This housing holds the corner of a right-angle servo gearbox. Datum: where the axes cross, x along the output, z towards the motor.

- Front face, x = 79: the ring housing, held by four M6 screws from behind at y ±48.8, z ±30.5, with a 2 mm O-ring on 102 mm. A bearing seat enters with an 82 mm spigot, held by four M4 on 90 mm.
- Tail bearing cup, 40 x 11, its back at x = −23.75. It must be removable.
- Top face, z = 96.5: the motor adapter, four M6 on 94 mm, O-ring on 107 mm. An 82 mm cartridge enters here; its 104 mm flange and shim rest at z = 88.5, held by four M4 on 94 mm.
- Inside turn two 79 mm bevels; the upper one's end screw reaches down to z = 17.6, the lower one's back to x = −30.9.
- Wall bolts at y, z ±46 have 13 mm heads; keep their path clear forward of x = 55.

Gear forces reach 3,000 N, and the output shaft's thrust pushes back on the front face, through the bearing seat, with another 3,000 N. Coolant splashes it. Keep it light. 400 a year, in lots of fifty.

Low mass and modest forces point to aluminium 6061-T6. Lots of fifty do not carry a casting pattern, so it is milled from solid on five axes and black anodised with the fits masked.

Two 82 mm bores, each open to its own face, can be cut in one clamping, which keeps the axes meeting. Both have tapered mouths for the spigots. A 44 mm bore runs on to the tail cup's seat. That seat is 39.96 mm, 0.04 tight, because aluminium grows away from steel when warm. Behind it, a 34 mm room 8.5 deep takes a puller and clears the lower bevel's end screw by 1.35 mm, with 4.7 mm of wall left at the thinnest.

A 25 mm wide slot below the upper bore clears the end screw and lets grease reach the tail bearing. The front body's corners are cut back to 38.5 mm from the axis, and their rounded inner corners pass the bolt heads with 0.5 mm to spare. The M6 screws grip 38 mm of metal; 11 mm tunnels reach their heads from behind. The back slopes at 48°, which removes idle metal.

The part in CadQuery (millimetres):

```python
"""Angle housing."""

from math import cos, radians, sin, tan
import cadquery as cq

SHRINK = 0.04
THREADS = {4: (0.7, 3.3, 4.5, 7), 6: (1, 5, 6.6, 10), 8: (1.25, 6.8, 9, 13), 12: (1.75, 10.2, 13.5, 18), 14: (1.5, 12.5, 15.5, 21)}
TAP_LEAD = 3  # pitches of drilled hole under a thread
MOUTH, MOUTH_ANGLE = 0.8, radians(30)  # lead-in of the angle housing's bores
TAIL_BEARING = (17, 40, 13.25, 12, 11)
SHIM = 0.5  # every shim is a pack that is made up at assembly, drawn as one
ORING_D = 102
ADAPTER_ORING_D = 107
GROOVE_W = 2.7
GROOVE_DEPTH = 1.5
SIDE = 115
BODY_D, RELIEF_AT, RELIEF_R = 131, 38.5, 8.5
JOINT, APEX = -61, -140  # where the housings meet, and where the two axes do, both counted along x from the gearbox's output flange face; the part itself has its origin where the axes cross
BEVEL_FRONT = 26
SEAT_CIRCLE = 90
SEAT_SCREW = (4, 16)
SPACER = (19.5, 26, 36)
SPACER_AT = APEX + BEVEL_FRONT - SPACER[2]
TAIL_BEARING_AT = SPACER_AT - SHIM
TAIL_CUP_AT = TAIL_BEARING_AT - TAIL_BEARING[2]
COLUMN_D, COLUMN_TOP, FRONT = 134, 96.5, JOINT - APEX
SLOPE_ANGLE, SLOPE_CHAMFER = radians(48), radians(43)
BACK = 40  # from the apex to the middle of the sloping back
ROOM_D, ROOM_END, NOSE_ROOM, TAIL_ROOM_D, PULLER_ROOM_D, PULLER_ROOM = 82, 24, 25, 44, 34, 8.5
TAIL_DEPTH = JOINT - TAIL_CUP_AT - TAIL_BEARING[4]  # from the joint face to the tail cup's seat
WELL_D, WELL_DEPTH = 104.5, 8  # takes the cartridge's flange
TIE_R, TIE_ANGLE, TIE_SCREW, TIE_GRIP, TIE_SINK_D = 57.5, radians(32), (6, 50), 38, 11
TIES = [(a * TIE_R * cos(TIE_ANGLE), b * TIE_R * sin(TIE_ANGLE)) for a in (-1, 1) for b in (-1, 1)]  # y, z
M4_DEPTH = 12
M6_DEPTH = 16
ADAPTER_CIRCLE = 94
ADAPTER_SCREW = (6, 40)
CARTRIDGE_SCREW = (4, 12)
CENTRE = [(0, 0)]


def polar(r, angle):
    return r * cos(angle), r * sin(angle)


def circle_of(d, count=4, start=0):
    return [polar(d / 2, radians(start + 360 * k / count)) for k in range(count)]


SEAT_HOLES = circle_of(SEAT_CIRCLE)
CARTRIDGE_HOLES = circle_of(ADAPTER_CIRCLE, start=45)
ADAPTER_HOLES = circle_of(ADAPTER_CIRCLE)


def tapped(part, at, size, depth, points):
    pitch, drill = THREADS[size][:2]
    for d, deep in ((size, depth), (drill, depth + TAP_LEAD * pitch)):
        part = bored(part, at, d, deep, points)
    return part


def bored(part, at, d, depth, points=CENTRE):
    return part.cut(at.pushPoints(points).circle(d / 2).extrude(-depth))


def led_in(part, at, d, depth):
    mouth = cq.Solid.makeCone(d / 2 + MOUTH, d / 2, MOUTH / tan(MOUTH_ANGLE), at.plane.origin, at.plane.zDir * -1)
    return bored(part, at, d, depth).cut(cq.Workplane(obj=mouth))


def groove(part, at, bore, d, depth):
    """A ring-shaped cut, downward from the workplane."""
    return part.cut(at.circle(d / 2).circle(bore / 2).extrude(-depth))


def flatted(at, d, length):
    """A round with four flats, downward from the workplane."""
    return at.circle(d / 2).extrude(-length).intersect(at.rect(SIDE, SIDE).extrude(-length))


SLOPE = cq.Vector(-sin(SLOPE_ANGLE), 0, -cos(SLOPE_ANGLE))
SLOPES = [
    cq.Plane(SLOPE * BACK, normal=SLOPE),
    *[cq.Plane((0, s * SIDE / 2, 0), normal=SLOPE + cq.Vector(0, s * tan(SLOPE_CHAMFER), 0)) for s in (-1, 1)],
]

top = cq.Workplane("XY", origin=(0, 0, COLUMN_TOP))
well = cq.Workplane("XY", origin=(0, 0, COLUMN_TOP - WELL_DEPTH))
front = cq.Workplane("YZ", origin=(FRONT, 0, 0))
tail = cq.Workplane("YZ", origin=(FRONT - TAIL_DEPTH, 0, 0))

column = flatted(top, COLUMN_D, COLUMN_TOP + SIDE / 4)

# relieved at the corners for the mounting bolts
reliefs = (
    front.rarray(2 * RELIEF_AT + SIDE, 2 * RELIEF_AT + SIDE, 2, 2)
    .rect(SIDE, SIDE)
    .extrude(-FRONT - SIDE / 4)
    .edges("|X")
    .fillet(RELIEF_R)
)
body = flatted(front, BODY_D, FRONT + SIDE / 4).cut(reliefs)

housing = column.union(body)
for slope in SLOPES:
    housing = housing.cut(cq.Workplane(slope).rect(4 * SIDE, 4 * SIDE).extrude(2 * SIDE))

housing = bored(housing, top, WELL_D, WELL_DEPTH)
housing = bored(housing, top, ADAPTER_ORING_D + GROOVE_W, GROOVE_DEPTH)

# clears the end screw, and lets grease reach the tail bearing
housing = housing.cut(
    cq.Workplane("XY", origin=(ROOM_END / 2, 0, ROOM_END))
    .slot2D(ROOM_END + NOSE_ROOM, NOSE_ROOM)
    .extrude(-NOSE_ROOM / 2)
)

housing = led_in(housing, well, ROOM_D, COLUMN_TOP - WELL_DEPTH - ROOM_END)
housing = tapped(housing, well, ADAPTER_SCREW[0], M6_DEPTH, ADAPTER_HOLES)
housing = tapped(housing, well, CARTRIDGE_SCREW[0], M4_DEPTH, CARTRIDGE_HOLES)

housing = led_in(housing, tail, TAIL_BEARING[1] - SHRINK, TAIL_BEARING[4])
housing = bored(housing, tail, PULLER_ROOM_D, TAIL_BEARING[4] + PULLER_ROOM)

housing = led_in(housing, front, ROOM_D, FRONT - ROOM_END)
housing = bored(housing, front, TAIL_ROOM_D, TAIL_DEPTH)
housing = groove(housing, front, ORING_D - GROOVE_W, ORING_D + GROOVE_W, GROOVE_DEPTH)
housing = tapped(housing, front, SEAT_SCREW[0], M4_DEPTH, SEAT_HOLES)
housing = bored(housing, front, THREADS[TIE_SCREW[0]][2], TIE_GRIP, TIES)
housing = bored(housing, front.workplane(offset=-TIE_GRIP), TIE_SINK_D, SIDE, TIES)

result = housing
```
